A hand-pushed scanner rolls on a wet tyre under a hood. When it is drawn backwards, the front of the wheel rises and can carry grit into the housing. This part keeps the grit out beside the tyre.

Positions are in mm from the axle: forward, up, and outward from the scanner's middle.
- The wheel's aluminium flange turns beside it. Its rim has radius 28 at station 41 and 27.6 near its outer face, which is at station 48 on one side and 50 on the other. No contact in normal running.
- It fixes to the side wall's inner face at station 53, which has two M1.6 threads at (26, 26) and (24.8, 22.2).
- The round bay above has radius 39. The hood ends at station 42.
- The same part should fit both sides.
- Light knocks from grit; always wet; 0 to 40 °C.
- 300 a year.

The gap to close runs from the flange's rim to the bay's roof, about 11 mm. Acetal takes up little water, and won't score the flange if grit pushes the two together. At 300 a year a small prism is milled from plate without a mould.

The inner edge is a short flat whose middle lies at radius 28.5. That leaves 0.6 mm to the rim where they come closest, so coarse grit is held back there and nothing rubs. The upper end reaches radius 38.6, 0.4 mm below the roof.

At 10.5 mm thick it spans stations 42.5 to 53. It covers the last 5.5 mm of one flange and 7.5 mm of the other, and stays 0.5 mm clear of the hood. At 8 mm it would stop 3 mm short of the hood and leave a slot open from rim to roof, and grit far coarser than 0.6 mm could pass through it. The hood's mouth over the tyre, up to radius 34, stays open; this part can't close it.

Counterbores 3.4 mm wide and 2.5 mm deep take the screws' heads. These are 1.6 mm high, so they lie 0.9 mm below the face and clear the hood. 8 mm are left from head to wall, so screws 12 mm long reach 4 mm into the threads. The upper counterbores are slots that run out at the front corner under the roof, because round ones would leave a wall of 0.03 mm there. Both faces are alike, counterbores included, so one shape serves left and right. Two plain 1.8 mm holes take the M1.6 screws; with two, it can't turn into the wheel.

The part in build123d (millimetres):

```python
"""Scraper. Stands just off the flange's rim, and keeps grit from being carried under the hood.

X (forward) and Z (up) are measured from the axle; Y = 0 is the middle of the part's thickness, at station 47.75 once fitted."""

from math import cos, radians, sin
from build123d import *

Y = Vector(0, 1, 0)


def polar(r, angle, about=(0, 0)):
    """A point of a side view; the angle rises from the way of travel toward the top."""
    return Vector(about) + Vector(r * cos(radians(angle)), r * sin(radians(angle)))


def at(point, y=0):
    """A point of a side view, in space."""
    return Vector(Vector(point).X, y, Vector(point).Y)


FLANGE_R = 28
WHEEL_BAY_R = 39
SCRAPER_HOLES, SCRAPER_T = [(26, 26), (24.8, 22.2)], 10.5
HEAD_ROOM_D, HEAD_ROOM_DEPTH = 3.4, 2.5  # for the heads of ISO 4762 M1.6, 3 wide and 1.6 high
HEAD_RUN, HEAD_RUN_ANGLE = 4, 35  # the upper counterbore's way out through the front corner
THREADS = {1.6: (0.35, 1.25, 1.8), 2: (0.4, 1.6, 2.2), 3: (0.5, 2.5, 3.4), 5: (0.8, 4.2, 5.5)}


def across(y):
    return Plane.XZ.offset(-y)


def outline(points, round_by=0):
    with BuildSketch() as sketch:
        with BuildLine():
            Polyline(*points, close=True)
        make_face()
        if round_by:
            fillet(sketch.vertices(), round_by)
    return sketch.sketch


def prism(sketch, y0, y1, mode=Mode.ADD):
    extrude(across(y0) * sketch, y1 - y0, dir=Y, mode=mode)


def hole(start, along, d, depth, **more):
    """A drilled hole; more: tap, tap_depth, pitch, countersink, ream."""
    return {"at": Vector(start), "along": Vector(along).normalized(), "d": d, "depth": depth, **more}


def drill(holes):
    cutters = []
    for h in holes:
        r, depth = h.get("ream", h["d"]) / 2, h["depth"]
        if "tap" in h:
            wall = [(r, h["tap_depth"]), (h["tap"] / 2, h["tap_depth"]), (h["tap"] / 2, -0.5)]
        elif "countersink" in h:
            wall = [(r, h["countersink"] / 2 - r), (h["countersink"] / 2 + 0.5, -0.5)]
        else:
            wall = [(r, -0.5)]
        shape = Solid.revolve((Plane.XZ * outline([(0, -0.5), (0, depth + 0.6 * r), (r, depth), *wall])).face(), 360, Axis.Z)
        cutters.append(Plane(h["at"], z_dir=h["along"]) * shape)
    add(cutters, mode=Mode.SUBTRACT)


def head_room():
    """Both counterbores of a face. The upper one is an open slot, as a round one would leave a wall of 0.03 at the corner."""
    upper, lower = SCRAPER_HOLES
    with BuildSketch() as sketch:
        with Locations(polar(HEAD_RUN / 2, HEAD_RUN_ANGLE, upper)):
            SlotCenterToCenter(HEAD_RUN, HEAD_ROOM_D, rotation=HEAD_RUN_ANGLE)
        with Locations(lower):
            Circle(HEAD_ROOM_D / 2)
    return sketch.sketch


SCRAPER_DRILLS = [hole(at(point, -SCRAPER_T / 2), Y, THREADS[1.6][2], SCRAPER_T + 1) for point in SCRAPER_HOLES]
holes = True

with BuildPart() as scraper:
    prism(outline([polar(FLANGE_R + 0.6, 47), polar(FLANGE_R + 0.6, 38), (27.2, 20), (28.2, 26), polar(WHEEL_BAY_R - 0.4, 46), polar(WHEEL_BAY_R - 0.4, 50)]), -SCRAPER_T / 2, SCRAPER_T / 2)
    if holes:
        drill(SCRAPER_DRILLS)
        # Both faces have counterbores, so that the part fits either side
        for start in (-SCRAPER_T / 2 - 1, SCRAPER_T / 2 - HEAD_ROOM_DEPTH):
            prism(head_room(), start, start + HEAD_ROOM_DEPTH + 1, Mode.SUBTRACT)

result = scraper.part
```
